Please design the arm that joins a cross tube to the ram of our press brake. Two of them, one near each end of the tube, keep the ram level. Take the tube's axis as datum. The tube is 168 mm in diameter. The pin of the link to the ram lies 260 from the axis and turns in a bronze bush, 44 outside and 38 long, which the arm holds. The link is a fork, 44 wide inside, and a ring, nominally 2.5 mm thick and picked at assembly, lies on each side of the arm. The arm swings 18 degrees up and down from level. Cable rails hang 145 above the axis. A load far off centre puts about 100 kN into the link, square to the arm, in either direction, and the arm passes it to the tube as torque. Life is 2 million strokes, in mill scale and dust. We need 600 a year.

The fork leaves 44 - 2 x 2.5 = 39 mm for the arm. Plate of 38.1 fits as rolled, needs no milling on its faces and supports the bush over its whole length. It may come more than 1 mm over its nominal thickness; thinner rings are then picked.

The outline is a round of 115 radius at the tube and one of 45 at the pin, joined by tangents. So the arm is deep where the moment is large. At 100 mm from the axis it is 183 deep and sees 100,000 x 160 / (38.1 x 183² / 6) = 75 N/mm2; at 150 mm it still sees 72. Little steel is idle, and raised to 18 degrees the arm stays under the cable rails.

It is flame-cut from S355, which welds well to the tube, and then bored. The large bore is 168.4, so the arm slides along the tube to its place before it is welded. That holds only for a tube of true size: as rolled it may be 1%, or 1.7 mm, over and would not enter. Such a tube must first be turned to 168 from each end to the arm's place. The small one is 44, for the pressed bush.

CAD program (build123d, mm):

```python
"""Bar arm."""

import math
from functools import cache
from build123d import *

X, Y, Z = Vector(1, 0, 0), Vector(0, 1, 0), Vector(0, 0, 1)
BAR_D = 168
ARM_R = 260
ARM_T = 38.1
PIN_D = 40
ARM_BORE, LINK_BUSH_D = BAR_D + 0.4, PIN_D + 4


def at(point, z=Z, x=None):
    """A place whose own z, and x if given, point these ways."""
    z = Vector(z)
    return Location(Plane(origin=point, x_dir=(X if abs(z.X) < 0.9 else Y) if x is None else x, z_dir=z))


def polar(radius, angle):
    return radius * math.cos(math.radians(angle)), radius * math.sin(math.radians(angle))


def boss(points, way, d, length, mode=Mode.ADD):
    with Locations(*[at(p, way) for p in points]):
        Cylinder(d / 2, length, align=(Align.CENTER, Align.CENTER, Align.MIN), mode=mode)


def drill(points, way, d, depth):
    boss(points, way, d, depth, Mode.SUBTRACT)


@cache
def make_bar_arm():
    with BuildPart() as arm:
        with BuildSketch():
            lean = math.degrees(math.acos((115 - 45) / ARM_R))
            Circle(115)
            with Locations((ARM_R, 0)):
                Circle(45)
            Polygon(polar(115, lean), polar(115, -lean), Vector(ARM_R, 0) + polar(45, -lean), Vector(ARM_R, 0) + polar(45, lean), align=None)
        extrude(amount=ARM_T / 2, both=True)
        drill([(0, 0, -ARM_T / 2)], Z, ARM_BORE, ARM_T)
        drill([(ARM_R, 0, -ARM_T / 2)], Z, LINK_BUSH_D, ARM_T)
    return arm.part


result = make_bar_arm()
```
